A wafer vacuum wand's neck joins grip to tip and houses the release valve. With heights from its foot and depths from its front face, it sits in a 13.6 x 16.2 mm pocket in the polycarbonate grip; takes a 7 mm tip shank, axis 8 mm deep, for 15 mm down to height 33.5 mm; plugs into a 6 x 4 mm pump hose that ends 4.5 mm below the foot, 10.5 mm deep; and at height 13.5 mm receives a valve with an M8 x 0.75 retainer, an O-ring of 7 mm bore and 1 mm cord that seals the retainer at the hole's mouth, a 5.94 mm sliding tail, a 4.2 mm spring seated 14.7 mm deep, and a 6.25 mm ring that shuts off the pump by moving from 4.15 to 7.65 mm deep. It holds 600 mbar of vacuum, takes 30 N on the front face and about 9 N m at the foot in a drop, and drains static; 2,000 a year.

I injection-mould the neck in dissipative polycarbonate, which welds to the grip and drains the tip, then machine the fits.

The tip socket is reamed to 7 mm. Two 8.6 mm grooves leave 0.8 mm for O-rings of 1 mm cord, which grip and seal the shank.

Down to 6 mm the valve hole is at least 7.25 mm wide, so the 6.25 mm ring stands free at rest. A cone leads it into the 6 mm bore, which starts 7 mm deep. The tip's passage enters ahead of that seal and the pump's behind it, so the ring never rubs across a port.

The hose nipple is smooth, so the hose pulls off. It reaches 6 mm into the hose, and its coned end finds the bore.

The foot is cored to avoid a thick lump. Two ridges melt across the outer 2 mm of its wall in ultrasonic welding. I estimate 11 N m of strength against 9, a thin margin to be drop-tested.

The model, in CadQuery:

```python
"""Neck. With stock: as moulded, before the tip socket and the valve's seats are cut.

Heights count from the wand's lower end, so the foot lies at z = 159.5. The front face lies at y = -8.
"""

from math import radians, tan
import cadquery as cq

DRAFT = 1
LONG_DRAFT = 0.6  # on long cores and ribs
RIDGE_H = 0.3  # melts down in welding
WAND_L = 208
NECK_Z, NECK_W, NECK_FOOT_W, NECK_DEPTH, NECK_FLAT = 159.5, 12, 13.4, 16, 10
NECK_RIDGE_INSETS = (0.6, 1.4)  # two ridges weld the outer 2 mm of the foot's wall
COLLAR_W, FLARE_Z, COLLAR_Z, NOSE_Z, NOSE_D = 16, 183, 190, 194.5, 15
SOCKET_MOUTH_D, SOCKET_D = 10, 7  # reamed H7 for the 7 mm tip shank
SOCKET_DEPTH, SOCKET_STOP_D, SOCKET_RINGS_Z = 15, 6.4, (202.8, 199.5)  # two dry O-rings grip and seal the shank
NIPPLE_D = 4.4
NIPPLE_BORE = 2.2
NIPPLE_CONE = 1.5
PORT_D, NIPPLE_TIP_D, NECK_NIPPLE_Z = 1.5, 3, 149
VALVE_Z = 173
REAR_BORE = 6
CHAMBER_DEPTH = 6
REAR_SEAL_START = 7
REAM_DEPTH = 13.3
BORE_DEPTH = 14.7
REAR_LEAD_ANGLE = 20
TIP_PORT_DEPTH = 5.5
THREAD_D = 8
THREAD_PITCH = 0.75
TAP_DEPTH = 4.7
POCKET_D = 4.4
GROOVE_W = 1.3
GLAND_D = 8.6
PUMP_Y = 2.5


def turned(*outline):
    """A body of revolution about Z from (radius, height) corners."""
    return cq.Workplane("XZ").polyline(outline).close().revolve(360, (0, 0), (0, 1))


def pin(d, start, end, draft=LONG_DRAFT):
    """A round pin on Z, d across at start, that narrows toward end."""
    return turned((0, start), (d / 2, start), (d / 2 - abs(end - start) * tan(radians(draft)), end), (0, end))


def neck_section(width, play=0.0):
    """The neck's outline across its axis: flats front and back, corners cut at 45 degrees."""
    return (
        cq.Sketch()
        .rect(width + 2 * play, NECK_DEPTH + 2 * play)
        .vertices()
        .chamfer((width - NECK_FLAT) / 2)
        .reset()
        .vertices(">Y or <Y")
        .fillet(1.5)
        .reset()
        .wires()
        .val()
    )


def weld_ridge(outline):
    """The energy director of an ultrasonic weld: it hangs under z = 0, along an outline."""
    ridge = cq.Workplane("XY").add(outline.offset2D(RIDGE_H + 0.05)).toPending().extrude(-RIDGE_H, taper=45)
    tip = outline.translate(cq.Vector(0, 0, -RIDGE_H))
    inside = (
        cq.Workplane("XY", origin=(0, 0, -RIDGE_H))
        .add(tip.offset2D(-0.05))
        .toPending()
        .extrude(RIDGE_H, taper=45)
    )
    return ridge.cut(inside)


def neck_flanks(y, inset):
    """The neck seen from the front: a waist that flares into the shoulder and the collar."""
    foot, waist, collar = (width / 2 - inset for width in (NECK_FOOT_W, NECK_W, COLLAR_W))
    return (
        cq.Workplane("XZ")
        .workplane(offset=y)
        .moveTo(0, WAND_L)
        .lineTo(collar, WAND_L)
        .lineTo(collar, COLLAR_Z)
        .spline([(waist, FLARE_Z)], tangents=[(0, -0.6), (0, -1.5)], scale=False, includeCurrent=True)
        .lineTo(waist, NECK_Z + 6)
        .tangentArcPoint((foot, NECK_Z + 3), relative=False)
        .lineTo(foot, NECK_Z)
        .lineTo(0, NECK_Z)
        .mirrorY()
        .val()
    )


def tip_socket(stock):
    """Mouth cone, parallel land and depth stop. Stock on the land tapers, for draft."""
    mouth, land, stop_z = SOCKET_MOUTH_D / 2, (SOCKET_D - stock) / 2, WAND_L - SOCKET_DEPTH
    return turned((0, WAND_L), (mouth, WAND_L), (land, WAND_L - (mouth - land) / tan(radians(30))), (land - 0.8 * stock, stop_z),
                  (SOCKET_D / 2 - 1, stop_z - 1), (0, stop_z - 1))


def flare(length, angle=REAR_LEAD_ANGLE):
    """What a lead-in for an O-ring gains in radius over its length."""
    return length * tan(radians(angle))


def valve_bore(stock):
    """Gland, thread, chamber, lead-in, seal bore and spring seat. Stock on the seal bore tapers, for draft."""
    gland, chamber, seal = GLAND_D / 2, (THREAD_D - THREAD_PITCH) / 2, REAR_BORE / 2
    thread = [(chamber + 0.05, GROOVE_W)] if stock else [(THREAD_D / 2, GROOVE_W), (THREAD_D / 2, TAP_DEPTH), (chamber, TAP_DEPTH)]
    bore = turned((0, 0), (gland + 0.15, 0), (gland - stock, 0.3 + 2 * stock), (gland - stock, GROOVE_W), *thread, (chamber, CHAMBER_DEPTH),
                  (seal + flare(REAR_SEAL_START - CHAMBER_DEPTH), CHAMBER_DEPTH), (seal - flare(stock), REAR_SEAL_START + stock),
                  (seal - stock, REAM_DEPTH), (POCKET_D / 2, BORE_DEPTH), (0, BORE_DEPTH))
    # on the valve's axis, pointing into the neck
    return bore.rotate((0, 0, 0), (1, 0, 0), -90).translate((0, -NECK_DEPTH / 2, VALVE_Z))


def nipple(length):
    """The neck's plug-in nipple. It is smooth, so that the hose pulls off; its cone finds the hose."""
    r = NIPPLE_D / 2
    return turned((0, 0), (r + length * tan(radians(LONG_DRAFT)), 0), (r, length - NIPPLE_CONE), (NIPPLE_TIP_D / 2, length), (0, length))


stock = 0.0

nose_r, well_z, hollow_z = NOSE_D / 2, VALVE_Z + 5.5, VALVE_Z - 5.5

# flanks drafted both ways from the parting
flanks = [neck_flanks(y, abs(y) * tan(radians(DRAFT))) for y in (-NECK_DEPTH, 0, NECK_DEPTH)]
neck = cq.Workplane(obj=cq.Solid.makeLoft(flanks, True))

section = (
    cq.Workplane("XY")
    .add(neck_section(COLLAR_W + 1))
    .toPending()
    .extrude(WAND_L - NECK_Z)
    .translate((0, 0, NECK_Z))
)
neck = neck.intersect(section)

nose = (
    cq.Sketch()
    .polygon([(0, NECK_Z), (nose_r + 3, NECK_Z), (nose_r + 3, NOSE_Z - 3.5), (nose_r, NOSE_Z), (nose_r, WAND_L), (0, WAND_L), (0, NECK_Z)])
    .vertices(">>X[-2]")
    .fillet(1.2)
    .reset()
)
neck = neck.intersect(cq.Workplane("YZ").placeSketch(nose).revolve(360, (0, 0), (0, 1)))

# cored foot
core = cq.Sketch().rect(NECK_W - 4, NECK_DEPTH - 6).vertices().fillet(1).reset()
neck = neck.cut(
    cq.Workplane("XY", origin=(0, -1, NECK_Z)).placeSketch(core).extrude(hollow_z - NECK_Z, taper=DRAFT)
)

for inset in NECK_RIDGE_INSETS:
    neck = neck.union(weld_ridge(neck_section(NECK_FOOT_W, -inset)).translate((0, 0, NECK_Z)))

neck = neck.union(
    nipple(hollow_z - NECK_NIPPLE_Z).rotate((0, 0, 0), (1, 0, 0), 180).translate((0, PUMP_Y, hollow_z))
)

neck = neck.cut(tip_socket(stock))
if not stock:
    for z in SOCKET_RINGS_Z:
        neck = neck.cut(cq.Workplane("XY", origin=(0, 0, z)).cylinder(GROOVE_W, GLAND_D / 2))
neck = neck.cut(pin(SOCKET_STOP_D, WAND_L - SOCKET_DEPTH, well_z))

# tip port
neck = neck.cut(pin(PORT_D, WAND_L - SOCKET_DEPTH, VALVE_Z, 0.5).translate((0, TIP_PORT_DEPTH - NECK_DEPTH / 2, 0)))

# pump port
neck = neck.cut(pin(NIPPLE_BORE, NECK_NIPPLE_Z, VALVE_Z).translate((0, PUMP_Y, 0)))

neck = neck.cut(valve_bore(stock))

result = neck
```
